Fitters wire and service a laboratory oven's mains compartment through an opening in the cabinet's left side. This part closes it.

- The opening is 300 mm wide and 364 mm high, with 10 mm corners, in a flat wall.
- The wall has six M4 threads, 158 mm to either side of the opening's middle, at heights of -175, 0 and 175 mm from it.
- Live parts begin 20 mm inside the wall. IEC 61010-1 applies: no finger may reach them, the cover may come off only with a tool, and a push of 30 N must not bring it near them.
- A loose live wire must not make the cover live. An earth lead from the cabinet's base ends in an M4 ring lug, for a steel weld stud M4 x 12 on the cover's inner face, 50 mm toward the oven's front and 50 mm below the opening's middle.
- The oven stands indoors and is wiped with alcohol.
- The cover is taken off only for service.
- Make 1,200 a year.

A flat plate over the outside of the wall closes the opening with no fold and no fit to hold. It is cut from DC01 and powder coated.

At 330 x 394 mm it laps the opening by 15 mm on every side. That puts the six screws on solid wall and leaves 4.5 mm of steel outside each hole. The holes are 5 mm for M4, so 0.5 mm of play all round takes up the differences between six threads.

The thickness is 1 mm. Pushed inward, the plate rests on the wall all round, and 30 N in the middle bends it by 0.0136 x 30 x 300² / 19,200 = 1.9 mm. Live parts are 20 mm away, and the tip of the earth stud, 12 mm in, still clears them by 20 - 12 - 1.9 = 6.1 mm, so ribs or thicker sheet would gain nothing.

The powder coat keeps the plate from a sure contact with wall and screws, so the earth lead has its own stud. It is welded on before coating, with its thread masked. The program draws the plate alone.

The corners are rounded to 3 mm, since they stand proud of the cabinet where hands pass.

CAD program (OpenSCAD, mm):

```openscad
// Side cover.

$fn = 96;

COVER_T = 1;
COVER_HOLE = 5;
COVER_R = 3;
SIDE_OPENING = [300, 364];  // the electrical bay is wired and serviced from the left
SIDE_LAP = 15;
SIDE_SCREW_OUT = 8;
SIDE_SCREWS = [for (s = [-1, 1], z = [-175, 0, 175]) [s * (SIDE_OPENING[0] / 2 + SIDE_SCREW_OUT), z]];  // from the opening's middle

module rounded_rectangle(size, r) {
    offset(r) square([size[0] - 2 * r, size[1] - 2 * r], center = true);
}

linear_extrude(COVER_T)
    difference() {
        rounded_rectangle([for (size = SIDE_OPENING) size + 2 * SIDE_LAP], COVER_R);
        for (p = SIDE_SCREWS)
            translate(p) circle(d = COVER_HOLE);
    }
```
